Each drive wheel of a 57 kg robot has a greased spur stage. This is its outer half.

Datum: axle axis, z = 0 on the inner face of the frame's side plate, outward positive; x toward the pinion.

- Side plate: 8 mm thick, bore 58.3 mm; M5 screws pass at (±35, ±29) into the cover.
- Outer bearing: 20 x 47 x 14 mm, centred at z = 21. The inner one sits in the cover at z = -32.5.
- Wheel load, with shocks: 560 N at z = 65. Tooth force: 1,500 N.
- Shaft seal 32 x 47 x 7 mm at the outer end; the turning hub flange starts at z = 42.
- Gear: tip 69 mm, z = -25 to -7. Pinion: tip 36 mm at x = 49.5, ending at z = -6.
- The cover meets this part at z = -28, located by 4 mm dowels at (-22, 36) and (76, 0).
- Splashed from outside. 200 a year.

Two hundred a year is too few for a die, and the bearing seat has to be bored anyway, so I mill the case from a block of 6061.

From the wheel the outer bearing takes 560 x 97.5 / 53.5 = 1,020 N, and from the teeth about 1,500 x 16.5 / 53.5 = 460 N. To carry it close to the wheel, a 58 mm boss passes through the side plate and reaches z = 39, 3 mm short of the hub flange. Its wall round the bearing is 5.5 mm. The bearing goes in from the gear side against a shoulder at z = 28, and the seal has its own seat in the boss's end. Bearing seat and joint face are machined together, which keeps the axle square to the cover.

The pockets are 72 and 40 mm wide, 1.5 and 2 mm clear of the teeth, over a 4 mm floor. Beyond the pinion's pocket the case runs on by 13 mm, so the second dowel has 4.5 mm of metal on both sides. The dowels stand 104 mm apart, so their play lets the case turn very little on the cover.

CAD program (build123d, mm):

```python
"""Gear case."""

from functools import cache
from build123d import *

PLATE = 8
MODULE = 1.5
PINION_TEETH = 22
GEAR_TEETH = 44
OFFSET = MODULE * (PINION_TEETH + GEAR_TEETH) / 2
CASE_Z = -28
CASE_FLOOR = -4
BOSS_Z = 39
BOSS_D = 58
CASE_HALF, CASE_NOSE, CASE_SCREW, DOWELS = 41.5, 33, (35, 29), ((-22, 36), (76, 0))
DOWEL_DEEP = 8
BEARING_Z = (14, 28)
CLEAR = {2: 2.4, 2.5: 2.9, 3: 3.4, 4: 4.5, 5: 5.5, 6: 6.6, 8: 9}
LEAD_IN = 0.5
UP = (0, 0, 1)
DOWN = (0, 0, -1)
SIDES = (1, -1)
ON_BASE = (Align.CENTER, Align.CENTER, Align.MIN)
BELOW = (Align.CENTER, Align.CENTER, Align.MAX)


def facing(point, way, across=None):
    return Plane(origin=point, x_dir=across, z_dir=way).location


def corners(x, y, z=0, way=UP, about=(0, 0)):
    return [facing((about[0] + i * x, about[1] + j * y, z), way) for i in SIDES for j in SIDES]


def deeper(places, depth):
    return [place * Pos(0, 0, -depth) for place in places]


CASE_SEATS = corners(*CASE_SCREW, PLATE)


def drilled(places, d, depth):
    with Locations(*places):
        Cylinder(d / 2, depth, align=BELOW, mode=Mode.SUBTRACT)


def cleared(places, thread, depth):
    drilled(deeper(places, -0.5), CLEAR[thread], depth + 1)


def turned(*profile, mode=Mode.ADD):
    """Revolves a profile of (diameter, z) about z."""
    with BuildSketch(Plane.XZ) as half:
        Polygon(*[(d / 2, z) for d, z in profile], align=None)
    revolve(half.sketch, Axis.Z, mode=mode)


def rod(d, z0, z1, at=(0, 0), mode=Mode.ADD):
    with Locations((*at, min(z0, z1))):
        Cylinder(d / 2, abs(z1 - z0), align=ON_BASE, mode=mode)


def prism(plane, points, start, end, corner=0, mode=Mode.ADD):
    with BuildSketch(plane.offset(start)) as outline:
        Polygon(*points, align=None)
        if corner:
            fillet(outline.vertices(), corner)
    extrude(outline.sketch, end - start, dir=plane.z_dir, mode=mode)


CASE_PLAN = [(-CASE_HALF, -CASE_HALF), (OFFSET, -CASE_HALF), (OFFSET + CASE_NOSE, -20), (OFFSET + CASE_NOSE, 20), (OFFSET, CASE_HALF),
             (-CASE_HALF, CASE_HALF)]


@cache
def make_gear_case():
    c = LEAD_IN
    with BuildPart() as case:
        prism(Plane.XY, CASE_PLAN, CASE_Z, 0, 8)
        turned((0, 0), (BOSS_D, 0), (BOSS_D, BOSS_Z - 1), (BOSS_D - 2, BOSS_Z), (0, BOSS_Z))
        rod(MODULE * (GEAR_TEETH + 2) + 3, CASE_Z, CASE_FLOOR, mode=Mode.SUBTRACT)
        rod(MODULE * (PINION_TEETH + 2) + 4, CASE_Z, CASE_FLOOR, (OFFSET, 0), Mode.SUBTRACT)
        # seats of the 6204 bearing and the 32 x 47 seal
        turned((0, CASE_FLOOR), (47 + 2 * c, CASE_FLOOR), (47, CASE_FLOOR + c), (47, BEARING_Z[1]), (41, BEARING_Z[1]), (41, BOSS_Z - 7),
               (47, BOSS_Z - 7), (47, BOSS_Z - c), (47 + 2 * c, BOSS_Z), (0, BOSS_Z), mode=Mode.SUBTRACT)
        cleared(deeper(CASE_SEATS, PLATE), 5, -CASE_Z)
        drilled([facing((*spot, CASE_Z), DOWN) for spot in DOWELS], 4, DOWEL_DEEP)
    return case.part


result = make_gear_case()
```
